The rear end of an outdoor robot's hull holds the control panel on a slope that people can read standing up. Coordinates are from the vehicle's centre line, its middle and the road; inside faces.

- Side panels, which have a roof lip too, are welded on along (±289, -401, 712), (±333, -445, 712), (±388, -577, 570) and straight down to z = 462.
- At the hem it must clear a floor rim with corners near (±186, -683) by 5 mm, for a sponge seal.
- Control panel: 352 to 612 mm wide, 251 mm up the slope, six M4, parts reaching 20 mm behind it.
- Two stop buttons, 22 mm, at (±302, -568, 619); two light strips at z = 550, right and left.
- Three snap-in plugs for 9.5 mm holes, at (-14, -688, 526), (2, -688, 524) and (2, -688, 506).
- Roof plate seal: needs a level lip at z = 712. Four M4 for a trim strip.
- Rain, spray, knocks by hand.
- 20 a year.

At 20 a year a press tool or a mould can't pay, so the nose is one laser-cut blank of 2 mm 5052, folded and then welded. 5052 takes the 6 mm inside radius without cracking and welds well to its neighbours.

The slope is the base facet, at 30°. From it fold the level roof lip, 44 mm deep, the upright front and two cheeks; a lower side folds on from each cheek. Within the nose, only the two upright seams beside the front stay open for welding, which keeps the leak paths short.

The opening behind the panel is 190 mm high and 344 to 540 mm wide. It gives the panel's parts their room and leaves a border for a gasket all round.

Two millimetres is too thin for an M4 thread, so the panel and trim screws get 5.4 mm holes for pressed-in nuts. The cheeks carry the 22.3 mm holes for the stop buttons. Powder coat follows the welding.

The part in FreeCAD (millimetres):

```python
"""Rear nose."""

import math
import FreeCAD as App
import Part
from FreeCAD import Vector

SKIN, SKIN_BEND = 2, 6
ROOF_Z, BELT_Z, HEM_Z = 712, 570, 462
ROOF_X, ROOF_Y, ROOF_LIP = 333, 445, 44
NOSE_X, NOSE_Y = 187, 688
SIDE_X, SIDE_Y = 388, 577
PANEL_FOOT = 13
STOP_X = 302
STOP_Y = 568
LIGHT_Z = 550
X, Z = Vector(1, 0, 0), Vector(0, 0, 1)


def frame(origin, z, x):
    z, x = Vector(*z), Vector(*x)
    return App.Placement(Vector(*origin), App.Rotation(x, z.cross(x), z, "ZXY"))


def pos(x, y, z=0):
    return App.Placement(Vector(x, y, z), App.Rotation())


def on(place, places):
    return [place * p for p in places]


def lifted(places, height):
    return [p * pos(0, 0, height) for p in places]


def grid(xs, ys, z=0):
    return [pos(x, y, z) for x in xs for y in ys]


def mirrored(half):
    """A whole outline from its right half."""
    return [*half, *((-p[0], *p[1:]) for p in reversed(half))]


BROW, CHIN, CORNER = Vector(ROOF_X, -ROOF_Y, ROOF_Z), Vector(NOSE_X, -NOSE_Y, BELT_Z), Vector(SIDE_X, -SIDE_Y, BELT_Z)
PANEL = frame((0, -NOSE_Y, BELT_Z), X.cross(BROW - CHIN), X) * pos(0, PANEL_FOOT, SKIN)
CHEEK, QUARTER = (CORNER - CHIN).cross(BROW - CHIN).normalize(), (CORNER - CHIN).cross(Z).normalize()
STOP_Z = BELT_Z - (CHEEK.x * (STOP_X - NOSE_X) + CHEEK.y * (NOSE_Y - STOP_Y)) / CHEEK.z
STOPS = lifted([frame((k * STOP_X, -STOP_Y, STOP_Z), (k * CHEEK.x, CHEEK.y, CHEEK.z), (CHEEK.z, 0, -k * CHEEK.x)) for k in (-1, 1)], SKIN)
LIGHTS = lifted([frame((k * (NOSE_X + SIDE_X) / 2, -(NOSE_Y + SIDE_Y) / 2, LIGHT_Z), (k * QUARTER.x, QUARTER.y, 0), (-QUARTER.y, k * QUARTER.x, 0)) * pos(-18 * k, 0) for k in (-1, 1)], SKIN)
NOSE_PLUGS = [frame((x, -NOSE_Y - SKIN, z), (0, -1, 0), X) for x, z in ((-14, 526), (2, 524), (2, 506))]
PANEL_SCREWS = [pos(x, y) for x, y in mirrored([(166, 15), (282, 236), (160, 236)])]
TRIM_SCREWS = grid((-298, -100, 100, 298), [20 - ROOF_Y], ROOF_Z)


def polygon(points):
    return Part.Face(Part.makePolygon([*points, points[0]]))


def plate(points, z0, z1, corner, place):
    solid = polygon([Vector(x, y, z0) for x, y in points]).extrude(Vector(0, 0, z1 - z0))
    uprights = [e for e in solid.Edges if e.BoundBox.ZLength > (z1 - z0) / 2]
    return solid.makeFillet(corner, uprights).transformed(place.toMatrix())


def rods(d, z0, z1, places):
    return [Part.makeCylinder(d / 2, z1 - z0, p.multVec(Vector(0, 0, z0)), p.Rotation.multVec(Z)) for p in places]


def folded(facets, parents, t, r, outward):
    """Bent sheet. facets: corners of its flat faces on the inside; each after the first is bent from the facet that parents names.
    The metal lies on the first facet's outward side; other edges that two facets share are left open for a weld."""
    facets = [[Vector(*p) for p in f] for f in facets]
    sides = lambda f: list(zip(f, f[1:] + f[:1]))
    normal = lambda f: sum((a.cross(b) for a, b in sides(f)), Vector()).normalize()
    if normal(facets[0]).dot(outward) < 0:
        facets[0].reverse()
    for k, parent in enumerate(parents, 1):
        if any(side in sides(facets[parent]) for side in sides(facets[k])):
            facets[k].reverse()
    normals = [normal(f) for f in facets]
    back = [[0.3 * any((b, a) in sides(g) for g in facets) for a, b in sides(f)] for f in facets]
    bends = []
    for k, parent in enumerate(parents, 1):
        i, (a, b) = next((i, e) for i, e in enumerate(sides(facets[parent])) if e[::-1] in sides(facets[k]))
        j, along = sides(facets[k]).index((b, a)), (b - a).normalize()
        angle = math.atan2(normals[parent].cross(normals[k]).dot(along), normals[parent].dot(normals[k]))
        back[parent][i] = back[k][j] = (r if angle > 0 else r + t) * math.tan(abs(angle) / 2)
        bends.append((parent, i, k, j, along, angle))
    flats = []
    for f, n, set_back in zip(facets, normals, back):
        inward = [n.cross(b - a).normalize() for a, b in sides(f)]
        flats.append([])
        for i, p in enumerate(f):
            u, v, su, sv = inward[i - 1], inward[i], set_back[i - 1], set_back[i]
            c = u.dot(v)
            flats[-1].append(p + (u * (su - c * sv) + v * (sv - c * su)) * (1 / (1 - c * c)))
    pieces = [polygon(f).extrude(n * t) for f, n in zip(flats, normals)]
    for parent, i, k, j, along, angle in bends:
        (a, b), (d, c), n = sides(flats[parent])[i], sides(flats[k])[j], normals[parent]
        a, b = a + along * max(0, (c - a).dot(along)), b + along * min(0, (d - b).dot(along))
        centre, axis = (a - n * r, along) if angle > 0 else (a + n * (r + t), along * -1)
        pieces.append(polygon([a, b, b + n * t, a + n * t]).revolve(centre, axis, math.degrees(abs(angle))))
    return pieces[0].multiFuse(pieces[1:]).removeSplitter()


CLINCH = {4: (5.4, 7.9), 5: (6.4, 8.7)}  # shank, body
PANEL_OPENING = mirrored([(172, 30), (270, 220)])

brow, chin, corner = tuple(BROW), tuple(CHIN), tuple(CORNER)
left = lambda facet: [(-x, y, z) for x, y, z in facet]
hem = lambda p: (p[0], p[1], HEM_Z)
cheek, quarter = [brow, chin, corner], [chin, corner, hem(corner), hem(chin)]
nose = folded([mirrored([chin, brow]), mirrored([brow, (ROOF_X - ROOF_LIP, ROOF_LIP - ROOF_Y, ROOF_Z)]), mirrored([hem(chin), chin]), cheek, left(cheek), quarter, left(quarter)],
              [0, 0, 0, 0, 3, 4], SKIN, SKIN_BEND, Z)
nose = nose.cut([
    plate(PANEL_OPENING, -SKIN, 0, 8, PANEL),  # the opening behind the control panel
    *rods(CLINCH[4][0], -SKIN, 0, on(PANEL, PANEL_SCREWS)),
    *rods(CLINCH[4][0], 0, SKIN, TRIM_SCREWS),
    *rods(22.3, -SKIN, 0, STOPS),
    *rods(9.5, -SKIN, 0, NOSE_PLUGS),
    *rods(6.5, -SKIN, 0, LIGHTS),
])

result = nose.removeSplitter()
Part.show(result)
```
